Over-centre spring body for a motorcycle side stand. It pulls the stand against a stop at both ends of its swing.

- A separate steel hook sits in each end: 3.5 mm wire with a head 6 mm across and 2 mm thick. The hooks must swivel but never pull out.
- Distance between the body's ends, measured to the wire's middle: 76 mm with the stand folded, 93 mm parked, and 94.5 mm at most in between.
- Pull: at least 85 N folded and 260 N parked; never above 400 N.
- Room: 25 mm across.
- Life: 20,000 swings in ten years, parked at almost full stretch for long spells.
- Rain and road salt.
- 30,000 a year.

If the pull starts near 85 N folded, it has to rise by 175 N in 17 mm, so the rate must be over 10 N/mm. I wind 2.8 mm spring wire closed, 24 turns, 67.2 mm long to the wire's middle and 17.8 mm outside.

The ends taper to hold the hooks: the last turn is 4.2 mm inside, which passes the 3.5 mm wire and traps the 6 mm head. The smaller turns are stiffer, so the body flexes like about 15 full ones and gives 11.7 N/mm. That makes about 105 N folded, 305 N parked and 320 N at most.

At 320 N the wire sees about 720 MPa of shear with its curvature counted, less than half its tensile strength, which suits long parking. The coil is wound with open ends and phosphated, and the ends are then closed over the heads; stress relief and black paint follow. Life and rust between the closed turns are to be tested.

The model, in FreeCAD:

```python
"""Spring coil."""

import FreeCAD as App
import Part
from FreeCAD import Vector

COIL_WIRE, COIL_TURNS = 2.8, 24
COIL_CONE = [(0, 3.5), (1, 3.5), (1.5, 4.8), (8.5, 7.5)]  # turns from either end, radius


def coil_radius(turn):
    """Centre-line radius of the coil, so many turns from its start."""
    turn = min(turn, COIL_TURNS - turn)
    for (a, small), (b, large) in zip(COIL_CONE, COIL_CONE[1:]):
        if turn <= b:
            return small + (large - small) * (turn - a) / (b - a)
    return COIL_CONE[-1][1]


def half_turns(least_radius=0):
    """The coil's radius in each half turn."""
    radii = [max(coil_radius(k / 2), least_radius) for k in range(2 * COIL_TURNS + 1)]
    return [round((a + b) / 2, 2) for a, b in zip(radii, radii[1:])]


least_radius = 0

radii = half_turns(least_radius)
x, path = radii[0], []
for k, radius in enumerate(radii):
    side = 1 if k % 2 == 0 else -1
    helix = Part.makeHelix(COIL_WIRE, COIL_WIRE / 2, radius).Edges[0]
    helix.Placement = App.Placement(
        Vector(x - side * radius, 0, k * COIL_WIRE / 2),
        App.Rotation(Vector(0, 0, 1), 180 * (k % 2)),
    )
    path.append(helix)
    x -= 2 * side * radius

start = path[0].FirstParameter
circle = Part.Circle(path[0].valueAt(start), path[0].tangentAt(start), COIL_WIRE / 2)
profile = Part.Wire([circle.toShape()])
coil = Part.Wire(path).makePipeShell([profile], True, True, 0)

result = coil
Part.show(result)
```
